Bags of up to 3 kg hang from a clamp that slides up and down a post on top of an instrument. Design the post.

- Foot: a 6 mm aluminium plate with an 11 mm hole; an M8 x 20 screw with a 1.6 mm washer comes from below.
- Clamp: 44 mm high, bore 17.6 mm, travel at least 175 mm.
- The clamp is held by a tilted steel latch, 0.8 mm thick with a 17.5 mm hole. It can tilt by 5° at most before it jams in the clamp.
- Top: a cap, held by an M5 x 12 screw through 3 mm, stops the clamp.
- Loads: 30 N hanging 64 mm from the axis; a sideways push of 69 N, 246 mm above the plate.
- Wiped with disinfectant.
- 450 a year, three in each instrument.

The latch sets the diameter. On a 17.46 mm post its 17.5 mm hole bites at 2.1°. On a post 0.09 mm thinner it would tilt by 4.8°, almost all it has. So the bar is turned, then ground centreless. Stainless 303 suits turning and tapping, and needs no coating that the latch would scratch off.

A length of 240 mm gives the 44 mm clamp a travel of 196 mm.

The push bends the foot with 69 x 246 = 17 N m, or 17,000/500 = 34 MPa round the M8 thread. It tries to lift the shoulder off the plate with 17,000/8.7 = 1.95 kN, well below the preload of an M8 screw.

A spigot of 10.96 mm centres the post. It is 5 mm long in a 6 mm plate, so the washer clamps the plate. The M8 thread is 19 mm deep and the M5 thread 10 mm, both longer than their screws reach.

The part in CadQuery (millimetres):

```python
"""Pole."""

import math
import cadquery as cq


def tan(a):
    return math.tan(math.radians(a))


POLE_BORE = 17.5
POLE_PLAY = 0.04
POLE_H = 240
POLE_D = POLE_BORE - POLE_PLAY  # ground from the bar, to suit its latch
SPIGOT = (11, 5)


def tapped(d, depth):
    """Blind threads, with the tap drill three pitches deeper."""
    drill, deep = (d - PITCH[d]) / 2, depth + 3 * PITCH[d]
    return half_section(
        (0, 0),
        (d / 2, 0),
        (d / 2, -depth),
        (drill, -depth),
        (drill, -deep),
        (0, -deep - drill / tan(59)),
    ).revolve(360, (0, 0), (0, 1))


PITCH = {3: 0.5, 4: 0.7, 5: 0.8, 6: 1, 8: 1.25}


def half_section(*points):
    """A turned piece's (r, z) outline."""
    return cq.Workplane("XZ").polyline(points).close()


r, spigot = POLE_D / 2, SPIGOT[0] / 2 - 0.02
pole = (
    half_section(
        (0, -SPIGOT[1]),
        (spigot - 0.5, -SPIGOT[1]),
        (spigot, 0.5 - SPIGOT[1]),
        (spigot, 0),
        (r, 0),
        (r, POLE_H - 0.5),
        (r - 0.5, POLE_H),
        (0, POLE_H),
    )
    .revolve(360, (0, 0), (0, 1))
    .cut(tapped(8, 19).rotate((0, 0, 0), (1, 0, 0), 180).translate((0, 0, -SPIGOT[1])))
    .cut(tapped(5, 10).translate((0, 0, POLE_H)))
)

result = pole
```
